When someone presses one side of a robot's touchscreen, the other side tries to lift off its two struts. This part holds the top edge down, against about 6 N outward.

Datum is the glass's top edge at its front face. The screen is 4.5 mm thick and the picture starts 3.5 mm below the edge; don't cover it. The struts stand behind the screen with their inner faces 45 mm apart. Each is 7 mm thick and has a 3.2 mm hole through it, 10 mm below the edge and 8.7 mm behind the glass's face, for a 2.9 × 13 mm tapping screw from outside.

A camera bracket leaves 9 mm behind the screen's back. Stay within 5 mm above the edge, since the camera looks out over it, and within 3 mm where you are more than 1.5 mm behind the screen's back, since the camera's board and the heads of its screws come down to there. It has to come off for a screen change. Quantity: 20 a year.

The part is one hook-shaped profile, 45 mm long to fill the gap between the struts. I print it in PLA standing on end, so each layer is a whole hook and the pull doesn't part the layers.

The lip is 1.2 mm thick and reaches 1.2 mm down over the glass, which leaves 2.3 mm to the picture. The bridge over the edge rises 2.5 mm. There is 0.2 mm of play above the screen and behind it, so the clip holds the glass without squeezing it.

Behind the screen the profile thickens into a body 8 mm deep. Each end has a 2.3 mm pilot hole, 7.5 mm deep, in the middle of that depth. The screw passes 7 mm of strut and bites 6 mm here. Two screws from the sides release it.

The model, in CadQuery:

```python
"""Top clip. Hooks over the screen's top edge between the struts.

The origin is the middle of the glass's lower edge at its front face, 97 mm below the top edge;
x runs to the right, y up the glass and z out of its face.
"""

import cadquery as cq

SIDES = (1, -1)  # right, then left, seen from the front
PILOT = 2.3
PLAY = 0.2  # a side, round printed pieces
STRUT_X = 26
STRUT_T = 7
SCREEN_H = 97
SCREEN_T = 4.5
CLIP_T, CLIP_LIP, CLIP_BODY, CLIP_SCREW = 2.5, 1.2, (15, 8), (SCREEN_H - 10, -SCREEN_T - 4.2)


half, back = STRUT_X - STRUT_T / 2, -SCREEN_T - PLAY
length, depth = CLIP_BODY
corners = [(SCREEN_H - CLIP_LIP, 1.2, 0), (SCREEN_H + CLIP_T, 1.2, 0.8), (SCREEN_H + CLIP_T, back - 2, 1), (SCREEN_H - 4, back - depth, 1),
           (SCREEN_H - length, back - depth, 1), (SCREEN_H - length, back, 0.8),
           (SCREEN_H + PLAY, back, 0), (SCREEN_H + PLAY, 0, 0), (SCREEN_H - CLIP_LIP, 0, 0)]

clip = cq.Workplane("YZ").polyline([c[:2] for c in corners]).close().extrude(half, both=True)
for u, v, r in corners:
    if r:
        clip = clip.edges("|X").edges(cq.selectors.NearestToPointSelector((0, u, v))).fillet(r)

for s in SIDES:
    clip = clip.cut(cq.Workplane("YZ", origin=(s * half, *CLIP_SCREW)).circle(PILOT / 2).extrude(-s * 7.5))

result = clip
```
